On top of each foot of a toy robot a patch of crawler track shows. It is a fixed ornament, and this part is that patch. One design must serve the left and the right foot, which are mirror images: 400,000 a year in all.

Measure from the front edge of the opening, rearward, and from the foot's top surface, in mm. The opening is 47 long and 22.5 wide, and is formed by two shells that close on the part from left and right. Each shell has two round pegs, 2.4 thick and about 5 long, at 6.5 and 40.5 from the front edge and 4.5 below the top.

When an arm is lowered all the way it comes to rest on the patch, about 2 from one end, with roughly 1 N. It may stand up to 1.5 above the foot there. Children's fingers will pick at it.

The pegs lie 6.5 mm from each end of the opening, so a part that is the same at both ends fits the other foot when it is turned half round. One mould then serves both.

It is an ABS plate, 1.9 mm thick at the foot's outer side and, through its draft, 1.4 at the inner. It is sunk 0.2 below the foot's surface, with 14 ribs across it. Where they leave the plate they are 2.5 wide at the outer side and 2.1 at the inner. They have a pitch of 3.35, and stand 0.9 above the foot, within the 1.5 allowed.

Under the plate are two eyes, 5.2 mm wide at the outer side and 4.7 at the inner, into which the pegs slide from both sides as the shells close. Nothing can then be picked out, and no screw or glue is needed. The arm rests within 3 mm of an eye, so its 1 N hardly bends the plate.

Ribs and eyes run in one direction, and the mould opens along it without slides. The bores are narrowest inside and widen toward both ends, for the two core pins and for the pegs' entry.

CAD program (build123d, mm):

```python
"""Upper tread, as it lies in the left foot.

x runs outward from the seam between the two shells, y rearward and z up from the floor.
The front edge of the opening lies at y = -11.9, and the foot's top surface at z = 37.3.
"""

import math
from functools import cache
from build123d import *

DRAFT = 0.6  # degrees, on plate, ribs and eyes; the bores have their own taper
POD = [(-13.5, 37.3, 8), (-26, 31.4, 80), (-41.6, 18.4, 5.2), (-35.8, 4, 5.2), (51, 4, 5.2), (56.4, 17.4, 5.2), (37, 37.3, 6)]  # y and z
TREAD_IN = -13.3
TREAD_OUT = 9
TREAD_T = 1.8
LUG_H = 1.5
LUG_W = 2.6
UPPER_TREAD, UPPER_LUGS = (-11.8, 35), 14
UPPER_EYES = [(-5.4, 32.8), (28.6, 32.8)]
TREAD_PEG_D = 2.4
TREAD_EYE_D = 5.2


def spot(axis, u, v, w):
    return Vector(*{"X": (w, u, v), "Y": (u, w, v), "Z": (u, v, w)}[axis])


def slope(degrees):
    return math.tan(math.radians(degrees))


def oblong(u0, u1, v0, v1, radius=0):
    return [(u0, v0, radius), (u1, v0, radius), (u1, v1, radius), (u0, v1, radius)]


def shifted(points, by, closed=True):
    """The line that runs beside the points, that far to their right."""
    flat = [Vector(p[0], p[1]) for p in points]
    ways = [(b - a).normalized() for a, b in zip(flat, flat[1:] + flat[:1])]
    if not closed:
        ways[-1] = ways[-2]
    out = []
    for k, (p, after) in enumerate(zip(points, ways)):
        before = ways[k - 1] if closed or k else after
        step = (before + after).cross(Vector(0, 0, 1)) * (by / (1 + before.dot(after)))
        radius = p[2] if len(p) > 2 else 0
        out.append((p[0] + step.X, p[1] + step.Y, radius and max(radius + math.copysign(1, before.cross(after).Z) * by, 0.15)))
    return out


def grown(points, by):
    area = sum(a[0] * b[1] - b[0] * a[1] for a, b in zip(points, points[1:] + points[:1]))
    return shifted(points, by if area > 0 else -by)


def contour(axis, points, w, smooth=False):
    """A closed wire: a spline through the points, or lines with rounded corners."""
    at = [spot(axis, p[0], p[1], w) for p in points]
    if smooth:
        return Wire([Edge.make_spline(at, periodic=True)])
    corners = []
    for k, (p, here) in enumerate(zip(points, at)):
        back, on = (at[k - 1] - here).normalized(), (at[(k + 1) % len(at)] - here).normalized()
        radius, half = p[2] if len(p) > 2 else 0, math.acos(max(back.dot(on), -1)) / 2
        middle = here + (back + on).normalized() * (radius / math.sin(half) - radius) if radius else here
        corners.append((here + back * (radius / math.tan(half)), middle, here + on * (radius / math.tan(half)), radius))
    edges = []
    for (start, middle, end, radius), following in zip(corners, corners[1:] + corners[:1]):
        if radius:
            edges.append(Edge.make_three_point_arc(start, middle, end))
        edges.append(Edge.make_line(end, following[0]))
    return Wire(edges)


def prism(axis, points, start, end, draft=0, grow=0, smooth=False):
    """The outline, grown, drawn from start to end along the axis; it narrows on the way by the draft."""
    first = contour(axis, grown(points, grow), start, smooth)
    if not draft:
        return Solid.extrude(Face(first), spot(axis, 0, 0, end - start))
    return Solid.make_loft([first, contour(axis, grown(points, grow - abs(end - start) * slope(draft)), end, smooth)], ruled=True)


def lathe(axis, at, profile):
    """A round body from corners (radius, place along the axis, corner radius)."""
    centre, along = spot(axis, at[0], at[1], 0), spot(axis, 0, 0, 1)
    plane = Plane(centre, x_dir=spot(axis, 0.6, 0.8, 0), z_dir=spot(axis, 0.6, 0.8, 0).cross(along))
    return Solid.revolve(plane * Face(contour("Z", profile, 0)), 360, Axis(centre, along))


def across_tread(points):
    return prism("X", points, TREAD_OUT, TREAD_IN, DRAFT)


def lug(y, z, angle, height=LUG_H, width=LUG_W):
    """A rib of the tread, standing at y, z and pointing at the angle."""
    c, s = math.cos(math.radians(angle)), math.sin(math.radians(angle))
    return across_tread([(y + up * c - side * s, z + up * s + side * c, r) for side, up, r in ((-width / 2 - 0.2, -0.7, 0), (-width / 2 + 0.5, height, 0.7), (width / 2 - 0.5, height, 0.7), (width / 2 + 0.2, -0.7, 0))])


def eye_bore(at, grow=0):
    r = TREAD_PEG_D / 2 + 0.05 + grow
    return lathe("X", at, [(0, TREAD_IN - 1), (r + 0.05, TREAD_IN - 1), (r - 0.05, -2), (r + 0.05, TREAD_OUT + 1), (0, TREAD_OUT + 1)])


@cache
def make_upper_tread():
    top, (front, rear) = POD[0][1], UPPER_TREAD
    pitch = (rear - front - LUG_W - 0.6) / (UPPER_LUGS - 1)
    with BuildPart() as tread:
        add(across_tread(oblong(front, rear, top - TREAD_T - 0.3, top - 0.2)))
        add([lug(front + LUG_W / 2 + 0.3 + k * pitch, top - 0.2, 90, LUG_H - 0.4) for k in range(UPPER_LUGS)])
        add([across_tread(oblong(y - TREAD_EYE_D / 2, y + TREAD_EYE_D / 2, z - TREAD_EYE_D / 2, top - 0.6, 2)) for y, z in UPPER_EYES])
        add([eye_bore(at) for at in UPPER_EYES], mode=Mode.SUBTRACT)
    return tread.part


result = make_upper_tread()
```
